A cable chain, 260 mm wide and 72 mm high, lies beside a sloping robot beam and rolls up and down with a carriage. Design the wall on its beam side, which also carries that edge of the chain; four a year.

Measured down the slope from the beam's tip, the chain's loop comes up to 189 mm, and its fixed end is held by M6 screws at 2,713 and 2,757 mm. Measured out from the beam's middle, the chain runs from 410 to 670 mm, and those screws stand at 438 mm. Four level brackets, 38 mm wide, cross beneath at 170, 1,060, 1,950 and 2,830 mm, each with an M5 thread at 430 mm. As the loop travels, the chain lays its links down on whatever lies under it, and lifts them again. Indoors, with drilling dust.

An angle section does both jobs: one leg guides the chain and the other carries it. I saw it from extruded 6063-T6 aluminium, 114.3 × 50.8 × 4.8 mm, which needs no bending over this length.

It runs from 150 to 2,970 mm, past the loop's highest place and past the last bracket. The upright stands with its back 400 mm from the beam's middle, which leaves 5 mm beside the chain, and rises 37 mm above it, so a chain that wanders can't climb out. The flat leg reaches about 41 mm under the chain. The middle stays open, and dust falls through.

The middle two M5 bracket screws sit under the chain, so all four holes are countersunk to 11.2 mm and the heads lie flush with the surface. Two 6.6 mm holes take the chain's end screws. The upright also has a row of 37 holes of 9 mm, 75 mm apart.

CAD program (CadQuery, mm):

```python
"""Inner trough wall."""

import cadquery as cq


def corners(dx, dy, x=0, y=0):
    """Four points, dx and dy to each side of x, y."""
    return [(x + i * dx, y + j * dy) for i in (-1, 1) for j in (-1, 1)]


T5 = 4.76
CLEAR = {3: 3.4, 4: 4.5, 5: 5.5, 6: 6.6, 8: 9, 10: 11, 12: 13.5, 16: 17.5, 20: 22}
BRACKETS_X = [170, 1060, 1950, 2830]
TROUGH_FROM, TROUGH_TO, TROUGH_H, TROUGH_LEG, TROUGH_Y, TROUGH_SINK = 150, 2970, 114.3, 50.8, (400, 680), 11.2
TROUGH_HOLES = [(TROUGH_FROM + 60 + 75 * k, 72) for k in range(37)]
CHAIN_Y = -sum(TROUGH_Y) / 2
CHAIN_FIXED = 2780
CHAIN_SCREWS = corners(22, 102)


def chain_screws(end):
    return [(end - 45 + u, CHAIN_Y + v) for u, v in CHAIN_SCREWS]


def make_trough_wall(side):
    """Its leg points toward +y (1) or -y (-1), under the chain. x runs down the slope from the beam's tip; y = 0 is the upright's back, not the beam's middle, and -y leads away from the beam; z = 0 is the brackets' top."""
    wall = -TROUGH_Y[side > 0]
    seats = [(x, side * 30) for x in BRACKETS_X]
    screws = [(x, y - wall) for x, y in chain_screws(CHAIN_FIXED) if abs(y - wall) < TROUGH_LEG]
    upright = cq.Workplane("XZ", origin=(0, min(0, side * T5), 0))
    leg = cq.Workplane("XY", origin=(0, 0, T5))
    return (
        cq.Workplane("YZ", origin=(TROUGH_FROM, 0, 0))
        .polyline([(0, 0), (side * TROUGH_LEG, 0), (side * TROUGH_LEG, T5), (side * T5, T5), (side * T5, TROUGH_H), (0, TROUGH_H)])
        .close()
        .extrude(TROUGH_TO - TROUGH_FROM)
        .copyWorkplane(upright)
        .pushPoints(TROUGH_HOLES)
        .hole(9, T5)
        .copyWorkplane(leg)
        .pushPoints(seats)
        .cskHole(CLEAR[5], TROUGH_SINK, 90, T5)
        .copyWorkplane(leg)
        .pushPoints(screws)
        .hole(CLEAR[6], T5)
    )


result = make_trough_wall(-1)
```
